Children change the two AAA cells in this toy remote, so its lower housing must guide them. Datum: centre of the remote, x along it, y to the front, table at z = 0.

- Upper housing: meets at z = 16 on a winged outline 98 x 60 mm, with a front notch 27 mm wide. Its 3.6 mm posts end at z = 15.5, at (±20, 17.7) and (±36, -24), and take screws from below.
- Cells: 10.5 x 44.5 mm at most, axes at y = ±5.6 and z = 6.6, lying opposite ways.
- Contacts: leaves 5 mm wide that hang from above at x = ±27 to ±27.6. A plus leaf's free nose is 21.4 mm from the centre. A reversed cell must not touch it.
- Door: 66 x 24.6 x 1.2 mm, flush with z = 0. A 6 mm wide tab hooks in at x = -31.5. An M2 screw at (31.6, 0), in a cup of the door 5.6 mm square that reaches up to z = 2.7, enters a steel nut, 4 mm across flats and 1.6 mm high.
- Polarity must be marked.
- 200,000 a year.

The housing is an ABS moulding with 1.4 mm walls, parted at the seam. The mould's outer half forms the cell bay from below, so bay, stops and markings need no slides. Beside the nut and the tab, however, a solid seat for the door would be 3.7 mm thick, which would sink and slow the moulding. Four pockets from inside, down to z = 2.6, thin it to 1.4 mm there. They stay at least 1.4 mm clear of the recesses for the door's cup and tab, which reach up to z = 2.7. Rims up to 3 mm thick remain along the bay's long sides and round the tab. They are too narrow for a pocket between 1.4 mm walls, and still cool more slowly than the rest.

Cells rest in a bay about 56 x 22 mm, under a roof 1.2 mm thick that is open where the contacts hang through. Two ribs stand beside each contact, 6.2 mm apart, with ramps that lead the cell in. At the plus end they stop at 21.1 mm. The pip of a cell put in correctly passes between them, but a reversed cell's flat end is held 0.3 mm short of the leaf. At the minus end they stop at 22.8 mm. Plus and minus signs stand 0.25 mm high on the roof.

The nut is pressed into its pocket from inside, so the door screw pulls it against a 1.2 mm floor. The press alone doesn't hold every nut: the pocket is 3.95 mm across flats, but an ISO 4032 M2 nut may measure only 3.82 mm. Such a nut is 0.13 mm loose and would drop into the remote when a child turned it over and undid the screw, and then the door couldn't be shut. A heated punch therefore melts the pocket's rim, which stands 0.8 mm above the nut, at least 0.3 mm over its flats before the housings are joined. That is one more step on each remote. A ledge at the other end holds the door's tab. Four deep wells bring the housing screws close to the seam, and recesses 0.5 mm deep centre the posts.

The model, in CadQuery:

```python
"""Remote bottom."""

import math
import cadquery as cq


def tan(angle):
    return math.tan(math.radians(angle))


def polar(radius, angle, centre=(0, 0)):
    return centre[0] + radius * math.cos(math.radians(angle)), centre[1] + radius * math.sin(math.radians(angle))


def hexagon(centre, radius, turn=0):
    return [polar(radius, turn + 60 * k, centre) for k in range(6)]


def oblong(x0, x1, y0, y1):
    return [(x0, y0), (x1, y0), (x1, y1), (x0, y1)]


def around(centre, wide, long):
    return oblong(centre[0] - wide / 2, centre[0] + wide / 2, centre[1] - long / 2, centre[1] + long / 2)


DRAFT, SLIGHT_DRAFT = 1, 0.6
SIDES = (1, -1)
CLEAR = 1.9
BOSS = 3.6
WELL, WELL_BORE, WELL_FLOOR, SEAT = 5.8, 3.9, 1, 0.5  # a screw well, and the recess that centres a boss on it
PLAY = 0.2
TIGHT = 0.05
REMOTE_WALL = 1.4
SEAM_Z = 16
REMOTE_EDGE = [(0, -26), (11, -26.3), (21, -28.7), (30, -34), (38.5, -36.3), (45.5, -33.3), (48.8, -24.5), (48.6, -12.5), (46, 0), (41, 11.5), (33, 19.6), (23.5, 23.4), (15, 23.8), (8, 23.7), (0, 23.6)]
REMOTE_SOLE = [(0, -17.5), (10, -17.7), (19, -18.5), (26.5, -19), (31.5, -19), (35, -17.3), (38, -13.3), (40.3, -7), (39.8, 1), (35.5, 9.5), (28.5, 15), (20.5, 16.8), (13, 17), (7, 16.5), (0, 16.5)]
REMOTE_BASE = 3.5
END_PANEL, GROOVE_W, GROOVE_DEPTH = [(55, 8), (39.5, 8), (42.5, -16), (55, -16)], 0.9, 0.45
LAMP_NOTCH = (13.5, 20.8)
REMOTE_SCREWS = [(20, 17.7), (-20, 17.7), (36, -24), (-36, -24)]
AAA_PITCH = 11.2
BAY, BAY_TOP, DOOR_END, DOOR_T, BOX_RIM = (28.2, 11.1), 12.1, 34.4, 1.2, 1.9  # half sizes
PLUS_STOP, MINUS_STOP, STOP_GAP, STOP_T, STOP_RAMP = 21.1, 22.8, 6.2, 1.15, (1.5, 2.7)
SIGN_X, SIGN, SIGN_RISE = 15, (5, 1), 0.25  # the poles, marked in the bay as EN IEC 62115 asks
DOOR_HEEL = -31.5
DOOR_TAB = (1.5, 6, 1)
DOOR_OUTLINE, BOX_OUTLINE = ([(29.2, -12.3), (DOOR_END, -4), (DOOR_END, 4), (29.2, 12.3), (-29.2, 12.3), (heel, 5), (heel, -5), (-29.2, -12.3)] for heel in (DOOR_HEEL, DOOR_HEEL - 1.6))
DOOR_SCREW = (31.6, 0)
DOOR_CUP = 2.8
DOOR_CUP_Z = 2.7
SEAT_POCKETS = [[(28.2, 4.4), (34.3, 4.4), (30.5, 10.5), (28.2, 10.5)], [(-28.2, 4.7), (-33.1, 4.7), (-30.3, 10.5), (-28.2, 10.5)]]  # beside the nut and the tab; the bay's wall bounds them
M2 = 2
NUT_AF, NUT_H, NUT_Z = 4, 1.6, DOOR_CUP_Z + 1.2  # ISO 4032 M2


def post(at, d, root, end, draft=DRAFT):
    """Round bosses or holes along Z, of diameter d at their end and wider toward their root."""
    return (
        cq.Workplane("XY", origin=(0, 0, root))
        .pushPoints(at)
        .circle(d / 2 + abs(end - root) * tan(draft))
        .extrude(end - root, taper=draft)
    )


def bore(at, d, z0, z1):
    return post(at, d, z0, z1, 0)


def pad(outlines, z0, z1, draft=0, radius=0, inset=0):
    """Outlines drawn at z0 and extruded to z1, narrowing by the draft."""
    pads = cq.Workplane("XY")
    for outline in outlines:
        wire = cq.Wire.makePolygon([cq.Vector(x, y, z0) for x, y in outline], close=True)
        if radius:
            wire = wire.fillet2D(radius, wire.Vertices())
        if inset:
            wire = wire.offset2D(-inset, "intersection")[0]
        solid = cq.Solid.extrudeLinear(wire, [], cq.Vector(0, 0, z1 - z0), draft)
        pads = pads.union(cq.Workplane(obj=solid))
    return pads


def stack(levels, wall=0.0):
    """A smooth cup through closed outlines, from its rim to its flat crown. Each level lists the points (x, y, z) of its +X half, from -Y to +Y.
    With a wall it is the room inside, which reaches past the rim."""
    rings = [[cq.Vector(*p) for p in level] + [cq.Vector(-x, y, z) for x, y, z in level[-2:0:-1]] for level in levels]
    up, last, wires = math.copysign(1, levels[-1][0][2] - levels[0][0][2]), len(rings) - 1, []
    for k, ring in enumerate(rings):
        points = []
        for i, point in enumerate(ring):
            along = ring[(i + 1) % len(ring)] - ring[i - 1]
            out = along.cross(rings[min(k + 1, last)][i] - rings[max(k - 1, 0)][i]).normalized() * up
            if k == 0:
                out = cq.Vector(out.x, out.y, up / 3)
            elif k == last:
                out = cq.Vector(out.x / 2, out.y / 2, up)
            points.append(point - out * wall)
        points = points[len(ring) // 2:] + points[:len(ring) // 2]
        edge = cq.Edge.makeSpline(points, periodic=True, parameters=list(range(len(ring) + 1)))
        wires.append(cq.Wire.assembleEdges([edge]))
    return cq.Workplane(obj=cq.Solid.makeLoft(wires))


def remote_body(wall=0.0):
    """The bottom half: a quarter round from the seam to the shoulder, then a flat face."""
    seam = SEAM_Z + 0.6
    levels = []
    for rise, inward in ((0, 0), (0.3, 0.06), (0.57, 0.2), (0.78, 0.42), (0.92, 0.7), (1, 1)):
        levels.append([
            (a + (c - a) * inward, b + (d - b) * inward, seam + (REMOTE_BASE - seam) * rise)
            for (a, b), (c, d) in zip(REMOTE_EDGE, REMOTE_SOLE)
        ])
    return stack(levels, wall)


def lamp_notch(wall=0.0):
    """The square notch in the front edge, which widens away from the seam."""
    reach = 16
    return pad([oblong(-LAMP_NOTCH[0], LAMP_NOTCH[0], LAMP_NOTCH[1], 40)], SEAM_Z - reach, SEAM_Z + 2, DRAFT, inset=-reach * tan(DRAFT) - wall)


def end_grooves():
    """The groove round the panel at each end."""
    z0, z1 = SEAM_Z + 2, SEAM_Z - 18
    return (
        pad([END_PANEL], z0, z1, radius=1.5)
        .cut(pad([END_PANEL], z0, z1, radius=1.5, inset=GROOVE_W))
        .mirror("YZ", union=True)
        .cut(remote_body(GROOVE_DEPTH))
    )


def cell_stops():
    """The ribs at both ends of one cell, with ramps that lead it in, and its signs on the bay's roof. Its plus end is at +X."""
    y, foot = AAA_PITCH / 2, DOOR_T + PLAY / 2
    stops = cq.Workplane("XY")
    for end, face in zip(SIDES, (PLUS_STOP, MINUS_STOP)):
        ribs = pad([oblong(end * face, end * (BAY[0] + 0.8), y + side * STOP_GAP / 2, y + side * (STOP_GAP / 2 + STOP_T)) for side in SIDES], BAY_TOP, foot, DRAFT / 2)
        ramp = (
            cq.Workplane("XZ")
            .polyline([(end * face, foot), (end * (face + STOP_RAMP[0]), foot), (end * face, foot + STOP_RAMP[1])])
            .close()
            .extrude(-2 * y)
        )
        stops = stops.union(ribs.cut(ramp))
    rim = oblong(-SIGN_X - SIGN[0], SIGN_X + SIGN[0], y - 4.4, y + 4.4)
    frame = pad([rim], BAY_TOP, BAY_TOP - SIGN_RISE).cut(pad([rim], BAY_TOP, BAY_TOP - SIGN_RISE, inset=0.8))
    signs = pad([around((SIGN_X, y), *SIGN), around((SIGN_X, y), *SIGN[::-1]), around((-SIGN_X, y), *SIGN)], BAY_TOP, BAY_TOP - SIGN_RISE)
    return stops.union(frame).union(signs)


def remote_bottom_outside():
    stops = cell_stops()
    return (
        remote_body()
        .cut(end_grooves())
        .cut(lamp_notch())
        .union(pad([BOX_OUTLINE], 9, 0, 3, 1.3, inset=-BOX_RIM))
        .cut(pad([DOOR_OUTLINE], -1, DOOR_T, radius=1.3, inset=-PLAY))
        .cut(pad([oblong(-BAY[0] - 0.2, BAY[0] + 0.2, -BAY[1] - 0.2, BAY[1] + 0.2)], 0, BAY_TOP, DRAFT))  # two AAA cells
        .cut(pad([oblong(side * (PLUS_STOP + 0.1), side * (BAY[0] - 0.1), y - STOP_GAP / 2, y + STOP_GAP / 2) for side in SIDES for y in (AAA_PITCH / 2, -AAA_PITCH / 2)],
                 BAY_TOP - 1, SEAM_Z))
        .union(stops)
        .union(stops.rotate((0, 0, 0), (0, 0, 1), 180))
        .cut(pad([oblong(BAY[0], DOOR_END + PLAY, -DOOR_CUP - PLAY, DOOR_CUP + PLAY), oblong(DOOR_HEEL - PLAY, -BAY[0], -DOOR_TAB[1] / 2 - PLAY, DOOR_TAB[1] / 2 + PLAY)], 0, DOOR_CUP_Z))
        .cut(bore([DOOR_SCREW], M2 + PLAY, DOOR_CUP_Z, NUT_Z))
        .cut(post(REMOTE_SCREWS, WELL_BORE, 0, SEAM_Z - SEAT - WELL_FLOOR, DRAFT / 2))
        .cut(bore(REMOTE_SCREWS, CLEAR, 10, SEAM_Z))
    )


def remote_bottom_hollow():
    pocket = hexagon(DOOR_SCREW, (NUT_AF - TIGHT) / math.sqrt(3), 30)
    return (
        remote_body(REMOTE_WALL)
        .cut(lamp_notch(REMOTE_WALL))
        .union(pad([oblong(-100, 100, -100, 100)], SEAM_Z, 80))
        .union(pad([[(x, side * y) for x, y in outline] for outline in SEAT_POCKETS for side in SIDES], 7, DOOR_T + REMOTE_WALL, SLIGHT_DRAFT, 0.5))  # thin the door's seat
        .cut(pad([oblong(-BAY[0] - REMOTE_WALL, BAY[0] + REMOTE_WALL, -BAY[1] - REMOTE_WALL, BAY[1] + REMOTE_WALL)], 0, BAY_TOP + 1.2, DRAFT))
        .cut(post([DOOR_SCREW], NUT_AF + 2.8, 0, NUT_Z + NUT_H + 0.8))
        .union(pad([pocket], NUT_Z, NUT_Z + NUT_H + 1))  # its rim is melted over the nut, as the press doesn't hold the smallest ones
        .union(pad([pocket], NUT_Z + NUT_H + 0.85, NUT_Z + NUT_H + 0.35, 25, inset=-0.25))
        .union(pad([oblong(DOOR_HEEL - DOOR_TAB[0] - 2 * PLAY, DOOR_HEEL - PLAY, -DOOR_TAB[1] / 2 - PLAY, DOOR_TAB[1] / 2 + PLAY)], 7, DOOR_T - PLAY / 2, SLIGHT_DRAFT, inset=-0.1))  # over the door's ledge
        .cut(post(REMOTE_SCREWS, WELL + 0.2, 0, SEAM_Z, DRAFT / 2))
        .union(post(REMOTE_SCREWS, BOSS + 0.2, SEAM_Z + 1, SEAM_Z - SEAT, 0))
    )


outside = remote_bottom_outside()
hollow = remote_bottom_hollow()

result = outside.cut(hollow)
```
